This pulley drives one track of an underwater robot. Positions run outward along its axis from the track's inner edge.

- Track: T10 toothed belt, 38 mm wide, cords 0.92 mm above the pulley's tooth tips. Its guide rib, at 19 mm, is 6 mm wide at the root, 3.2 mm at the tip and 4 mm high. The wheels guide the track closely; the pulley must not.
- The motor runs at 60 rpm; the 46-tooth track wheels need 26 rpm.
- Two bearings, 17 × 30 × 7 mm, occupy −9.5 to −2.5 and 40 to 47 mm. The outer one can slide 1.2 mm.
- A hexagon drive pin, 10 mm across flats, enters from the inner side and ends at 9.5 mm. It must be able to lean slightly.
- Torque 2.6 N m, peak 5.2 N m, both directions.
- Runs in pool water without grease.
- 4,000 a year.

The speeds fix the teeth: 46 × 26 / 60 gives 20. The pitch circle is then 63.7 mm across and the tooth tips 61.8 mm.

Acetal hardly swells in water and wears well against the belt. Moulding forms the teeth, a thin web with five ribs on each side, and the hexagon. The two journals are turned afterwards to 17.08 mm, because the bearings' inner rings are pressed on. The groove for the guide rib is turned too, because a mould that opens along the axis cannot release it.

The groove for the guide rib is 2.6 mm wider than the rib. The pulley can therefore shift with its sliding bearing while the wheels steer the track.

The hexagon socket is 10.7 mm wide at its mouth, narrows with the mould's taper to about 10.2 mm, and ends 10 mm outward of the track's edge. That leaves the pin a few tenths of play to lean, and 0.5 mm at its end. The outer end is hollowed by an 11.6 mm hole to avoid thick plastic.

CAD program (CadQuery, mm):

```python
"""Drive pulley."""

import math
import cadquery as cq

PRESS = 0.08
TRACK_WIDTH = 38
TRACK_PITCH = 10
TRACK_TOOTH = 2.5
PITCH_LINE = 0.92
GUIDE, GUIDE_PLAY = (6, 3.2, 4), 2.6  # the belt's K6 guide: width at root and tip, height; its play in a pulley
PULLEY_TEETH = 20
PULLEY_R = PULLEY_TEETH * TRACK_PITCH / 2 / math.pi - PITCH_LINE
TRACK_MIDDLE = TRACK_WIDTH / 2
PULLEY_BEARING = (17, 21.2, 30, 7)
PULLEY_SEATS = (-9.5, 40)
HEX = 10


def polar(r, angle):
    return r * math.cos(math.radians(angle)), r * math.sin(math.radians(angle))


def slope(angle):
    return math.tan(math.radians(angle))


def turned(*profile):
    """The body that a profile of (radius, z) sweeps about Z."""
    return cq.Workplane("XZ").polyline(profile).close().revolve(360, (0, 0), (0, 1))


def contour(corners, inset):
    """A counterclockwise outline's corners, moved inward by inset."""
    points = [cq.Vector(*corner) for corner in corners]
    moved = []
    for k, point in enumerate(points):
        before = (point - points[k - 1]).normalized()
        after = (points[(k + 1) % len(points)] - point).normalized()
        reach = inset / (1 + before.dot(after))
        moved.append((point.x - (before.y + after.y) * reach, point.y + (before.x + after.x) * reach))
    return moved


def regular(sides, flats):
    return [polar(flats / 2 / math.cos(math.pi / sides), 360 * (k + 0.5) / sides) for k in range(sides)]


def around(count, first=0):
    return [first + 360 * k / count for k in range(count)]


def guide_groove(radius, play, reach=1):
    """The groove for the track's guide."""
    root, tip, floor = (GUIDE[0] + play) / 2, (GUIDE[1] + play) / 2, radius - GUIDE[2] - 0.6
    return turned(
        (radius + reach, TRACK_MIDDLE - root - 0.3),
        (radius, TRACK_MIDDLE - root),
        (floor, TRACK_MIDDLE - tip + 0.2),
        (floor, TRACK_MIDDLE + tip - 0.2),
        (radius, TRACK_MIDDLE + root),
        (radius + reach, TRACK_MIDDLE + root + 0.3),
    )


def spoked_rim(radius, hub, spokes, teeth, play):
    """A toothed rim on a ribbed web. It is crowned by its draft; a gap lies on X."""
    inner = radius - (TRACK_TOOTH + 3)
    web, end = TRACK_MIDDLE + 1.5, TRACK_WIDTH
    gap = [(-3.4, 0), (-2, -TRACK_TOOTH - 0.4), (2, -TRACK_TOOTH - 0.4), (3.4, 0)]
    outline = [polar(radius + v, angle + math.degrees(u / radius)) for angle in around(teeth) for u, v in gap]
    half = (
        cq.Workplane("XY", origin=(0, 0, TRACK_MIDDLE))
        .polyline(outline).close()
        .workplane(offset=TRACK_MIDDLE)
        .polyline(contour(outline, TRACK_MIDDLE * slope(0.55))).close()
        .loft(ruled=True)
    )
    recess = turned((hub, end), (hub + 0.2, web), (inner - 2.6, web), (inner - 0.3, web + 3 + play), (inner, end))
    # radial ribs that are thickest at the web
    ribs = (
        cq.Workplane("XY", origin=(0, 0, web))
        .polarArray((hub + inner) / 2, 4, 360, spokes)
        .rect(inner - hub + 1, 2.2)
        .extrude(end - 2 - web, taper=0.55)
    )
    return (
        half.cut(recess)
        .union(ribs)
        .mirror("XY", (0, 0, TRACK_MIDDLE), union=True)
        .cut(guide_groove(radius, play))
    )


bore, width = PULLEY_BEARING[0] + PRESS, PULLEY_BEARING[3]
near, far = PULLEY_SEATS
top = far + width

shaft = turned(
    (0, -14), (8, -14), (bore / 2, near - 1), (bore / 2, near + width),
    (9.3, near + width), (9.55, TRACK_MIDDLE), (9.3, far),
    (bore / 2, far), (bore / 2, top - 0.6), (bore / 2 - 0.5, top), (0, top),
)
socket = (
    cq.Workplane("XY", origin=(0, 0, -14))
    .polyline(regular(6, HEX + 0.7)).close()
    .extrude(24, taper=0.55)
)
lead_in = turned((0, -14), (6.7, -14), (6.7 - 2 * slope(40), -12), (0, -12))
hollow = turned((0, top), (5.8, top), (5.8 - 34 * slope(0.55), top - 34), (0, top - 34))

result = (
    spoked_rim(PULLEY_R, 9, 5, PULLEY_TEETH, GUIDE_PLAY)
    .union(shaft)
    .cut(socket)
    .cut(lead_in)
    .cut(hollow)
)
```
